This part carries heat from a heater's flat plate to six round-bottom glass tubes. It stands loose in a 96 × 77 mm bay. Heights are from the plate.

- Outside: 95 × 76 × 51 mm, the standard for this bay.
- Tubes: 24.5 to 25.5 mm across, at least 4 mm apart when upright. Sample reaches 44 mm above the lowest point of the tube's seat and must stay below the part's top.
- Probe: 3 to 3.2 mm stem, immersed at least 25 mm, sensing several tubes equally.
- Lifting tool: one hook at each long side, anywhere along it, between heights 43 and 49 mm. Tips are 10 mm wide, up to 2.5 mm thick, and reach in 0.8 mm. Together they pull up with 30 N.
- It must also lift out by hand, with no finger room outside.
- Spills must not reach the plate through it.
- Mass at most 0.7 kg; 150 °C; water, detergent and ethanol.
- 500 a year.

Heat has to climb 51 mm evenly within 0.7 kg, which points to solid aluminium. I choose 6061-T6, milled from bar because 500 a year hardly repays a die, then anodised against washing. It weighs 0.61 kg.

Two rows of three wells, at 30 mm pitch and 37 mm between rows, leave 3.8 mm webs and a 10.8 mm central web. Fingers in the middle wells pinch that web to lift the block.

Each well is 26.2 mm wide and 48.4 mm deep, blind over 2.6 mm of metal. Its half-ellipse floor has an 11.8 mm tip radius, tighter than any tube's, so the glass centres on a ring.

The 4 mm probe hole, 35 mm deep, sits amid four wells with 8.7 mm of metal to each.

Full-length grooves, 3 mm high and 1 mm deep, take the hooks anywhere. The 3 mm lip sees about 1 MPa. Mouths and outer edges get 0.5 mm chamfers, but the grooves' long edges do not, to keep the hooks' hold; the underside stays plain for full contact.

CAD program (build123d, mm):

```python
"""Block."""

from math import radians, tan
from build123d import *

LENGTH = 95
WIDTH = 76
HEIGHT = 51
CHAMFER = 0.5  # top, underside, upright corners and all mouths
WELL_D = 26.2
WELL_DEPTH = 48.4
FLOOR_RISE = 14.5  # the floor is half an ellipse
BORE_DEPTH = WELL_DEPTH - FLOOR_RISE
COLUMNS, ROWS = 3, 2
COLUMN_PITCH, ROW_PITCH = 30, 37
WELLS = GridLocations(COLUMN_PITCH, ROW_PITCH, COLUMNS, ROWS).locations
PROBE_D = 4
PROBE_X = -COLUMN_PITCH / 2
PROBE_DEPTH = 35  # blind, level with the samples
DRILL_ANGLE = 118
PROBE_POINT = PROBE_D / 2 / tan(radians(DRILL_ANGLE / 2))  # the drill's cone
LIP = 3
GROOVE_HEIGHT = 3
GROOVE_DEPTH = 1

with BuildPart() as well:
    with BuildSketch(Plane.XZ):
        with Locations((0, HEIGHT - BORE_DEPTH)):
            Ellipse(WELL_D / 2, FLOOR_RISE)
            Rectangle(WELL_D, BORE_DEPTH, align=(Align.CENTER, Align.MIN))
        split(bisect_by=Plane.YZ)
    revolve(axis=Axis.Z)

with BuildPart() as block:
    with BuildSketch():
        Rectangle(LENGTH, WIDTH)
    extrude(amount=HEIGHT)

    # Lifting grooves
    with BuildSketch(Plane.YZ):
        with Locations((0, HEIGHT - LIP - GROOVE_HEIGHT / 2)):
            with GridLocations(WIDTH - GROOVE_DEPTH, 0, 2, 1):
                Rectangle(GROOVE_DEPTH, GROOVE_HEIGHT)
    extrude(amount=LENGTH / 2, both=True, mode=Mode.SUBTRACT)

    # Upright corners
    chamfer(block.edges().filter_by(Axis.Z), CHAMFER)

    # Tube wells
    with Locations(WELLS):
        add(well.part, mode=Mode.SUBTRACT)

    # Probe well
    with Locations((PROBE_X, 0, HEIGHT)):
        Hole(PROBE_D / 2, PROBE_DEPTH)
    with Locations((PROBE_X, 0, HEIGHT - PROBE_DEPTH - PROBE_POINT / 2)):
        Cone(0, PROBE_D / 2, PROBE_POINT, mode=Mode.SUBTRACT)

    # Edges of the underside and the top, and lead-ins at the mouths
    levels = block.faces().sort_by(Axis.Z)
    chamfer(levels[0].edges() + levels[-1].edges(), CHAMFER)

result = block.part
```
